A robot's turret has to turn ±181° on its base between hard stops, so the turret's stop pin pushes a loose part round the axis before that part meets the base. Heights count from the floor it slides on: the base offers a central boss of 195.5 mm diameter, 6 mm high, flat floor out to 240 mm diameter, and an arc-shaped sump 18 mm deep between radii of 110 and 160 mm, with its ends 81° either side of the middle. Round floor and sump the base's cast surface stands 2 mm up. Above hang a reducer 210 mm across from 11 mm up and 250 mm across from 33 mm up, and the turret at 58 mm. The pin moves at 142 mm radius, with its lower end 11 mm up, and strikes one of two 44 × 30 × 70 mm buffers, centred 21° either side of the part's middle and 33 mm up, with about 40 kN; 1,500 a year, in a dry, closed space.

With the buffers in place the pin meets them 42° from the middle, which leaves ±138°. The part must therefore slide 43° each way, and a nose that fills ±38° of the sump does exactly that.

A flat ring guides it: 234 mm outside, 10 mm thick, bored to 196 mm to run on the boss with a millimetre free under the reducer. The nose hangs 16 mm into the sump. Above it stands a web that reaches 55 mm up from the floor, with each buffer screwed to one flank by two M5. The web is a wedge, so that both buffers lie flat on it, and it starts at 126.5 mm radius to clear the 250 mm flange. It is cast to 156.5 mm radius, so that its foot stays within the nose, which ends at 157 mm, 3 mm from the sump's cast wall. With stock for milling its outer face too, the foot would reach 159.5 mm, half a millimetre from that wall, and play on the boss takes 0.25 mm of that. Sand castings vary by more, so the ring could jam. The outer face therefore stays as cast, which costs the buffers none of their flat seats.

The blow bends the web's root with 40 kN × 23 mm, about 160 MPa over a section of 30 × 34 mm. Grey iron might crack under such shocks; ductile iron will not. Sand casting gives ring, nose and web in one piece, and only the ring's top, the bore, the web's flanks and inner face, and the threads are machined.

The model, in FreeCAD:

```python
"""Stop ring."""

import math
import FreeCAD as App
import Part
from FreeCAD import Vector

SWIVEL_BUFFER_W, SWIVEL_BUFFER_H, SWIVEL_BUFFER_T = 44, 30, 70
DRAFT = 1.2
PITCH = {5: 0.8}
STOP_R = 142
STOP_SPREAD = 21
STOP_RING_Z, STOP_RING_T, STOP_RING_D, STOP_RING_SEAT, STOP_BUFFER_Z = 114, 10, 234, 196, 125
STOP_NOSE, STOP_NOSE_RADII, STOP_NOSE_TOP, STOP_NOSE_DEPTH = 38, (113, 157), 9.5, 16  # half its angle


def polar(r, degrees, x=0, y=0):
    return x + r * math.cos(math.radians(degrees)), y + r * math.sin(math.radians(degrees))


def sector(inner, outer, half, corner, up, down=0):
    """The cast bodies, above and below z = 0, of a part of a ring, from -half to half degrees."""
    near = half - math.degrees(math.asin(corner / (inner + corner)))
    far = half - math.degrees(math.asin(corner / (outer - corner)))
    blocks = []
    for height in filter(None, (up, -down)):
        outlines = []
        for z in (0, height):
            fall = abs(z) * math.tan(math.radians(DRAFT))
            r = corner - fall
            points = [polar(r, a, *polar(outer - corner, far)) for a in (far, (far + half + 90) / 2, half + 90)]
            points += [polar(r, a, *polar(inner + corner, near)) for a in (half + 90, (half + near + 270) / 2, near + 180)]
            a = [Vector(x, y, z) for x, y in points]
            b = [Vector(x, -y, z) for x, y in points]
            edges = [Part.Arc(b[0], Vector(outer - fall, 0, z), a[0]),
                     Part.Arc(a[0], a[1], a[2]),
                     Part.LineSegment(a[2], a[3]),
                     Part.Arc(a[3], a[4], a[5]),
                     Part.Arc(a[5], Vector(inner + fall, 0, z), b[5]),
                     Part.Arc(b[5], b[4], b[3]),
                     Part.LineSegment(b[3], b[2]),
                     Part.Arc(b[2], b[1], b[0])]
            outlines.append(Part.Wire([edge.toShape() for edge in edges]))
        blocks.append(Part.makeLoft(outlines, True, False))
    return blocks


def core_hole(d, depth):
    """Diameter and depth of the hole that is drilled for a thread."""
    return d - PITCH[d], depth + 3 * PITCH[d]


def swung(x, y, degrees):
    return polar(x, degrees, *polar(y, degrees + 90))


STOP_WEB_TOP = STOP_BUFFER_Z - STOP_RING_Z + SWIVEL_BUFFER_W


def stop_wedge(x, z, height):
    """Prism about (x, 0) of the ring's web: its flanks lie flat on the buffers."""
    spread, half = math.radians(STOP_SPREAD), SWIVEL_BUFFER_H / 2 + 0.5
    inner, outer = ((x + step, ((STOP_R + step) * math.sin(spread) - SWIVEL_BUFFER_T / 2) / math.cos(spread)) for step in (-half, half))
    corners = [Vector(inner[0], -inner[1], z), Vector(outer[0], -outer[1], z), Vector(*outer, z), Vector(*inner, z)]
    wedge = Part.Face(Part.makePolygon(corners + corners[:1])).extrude(Vector(0, 0, height))
    wedge = wedge.makeFillet(3, [e for e in wedge.Edges if e.BoundBox.ZLength > 1 and e.CenterOfMass.x > x])
    return wedge.makeFillet(2, [e for e in wedge.Edges if e.BoundBox.ZLength > 1 and e.CenterOfMass.x < x])


def stop_ring_form():
    fall = STOP_RING_T * math.tan(math.radians(DRAFT))
    form = Part.makeCone(STOP_RING_D / 2, STOP_RING_D / 2 - fall, STOP_RING_T)
    nose = sector(*STOP_NOSE_RADII, STOP_NOSE, 8, STOP_NOSE_TOP, STOP_NOSE_DEPTH)
    web = sector(STOP_R - 20, STOP_NOSE_RADII[1] - 0.5, 10.5, 4, STOP_WEB_TOP)  # its foot stays within the nose, clear of the sump's wall
    return form.multiFuse(nose + web).removeSplitter()


stop_ring = stop_ring_form()

# bore
stop_ring = stop_ring.cut(Part.makeCylinder(STOP_RING_SEAT / 2, STOP_RING_T + 0.5, Vector(0, 0, -0.5)))
stop_ring = stop_ring.cut(Part.makeCone(STOP_RING_SEAT / 2, STOP_RING_SEAT / 2 + 0.5, 0.5, Vector(0, 0, STOP_RING_T - 0.5)))

# web
height = STOP_WEB_TOP - STOP_RING_T + 1
rim = Part.makeBox(60, 80, height, Vector(STOP_R - 30, -40, STOP_RING_T))
stop_ring = stop_ring.cut(rim.cut(stop_wedge(STOP_R, STOP_RING_T, height)))

# buffer threads
core_d, core_depth = core_hole(5, 10.5)
for side in (-1, 1):
    x, y = swung(STOP_R, -side * SWIVEL_BUFFER_T / 2, side * STOP_SPREAD)
    inward = Vector(*swung(0, -side, side * STOP_SPREAD), 0)
    for shift in (-SWIVEL_BUFFER_W / 4, SWIVEL_BUFFER_W / 4):
        at = Vector(x, y, STOP_WEB_TOP - SWIVEL_BUFFER_W / 2 + shift)
        thread = Part.makeCylinder(5 / 2, 10.5, at, inward)
        core = Part.makeCylinder(core_d / 2, core_depth, at, inward)
        stop_ring = stop_ring.cut(thread.fuse(core))

result = stop_ring.removeSplitter()
Part.show(result)
```
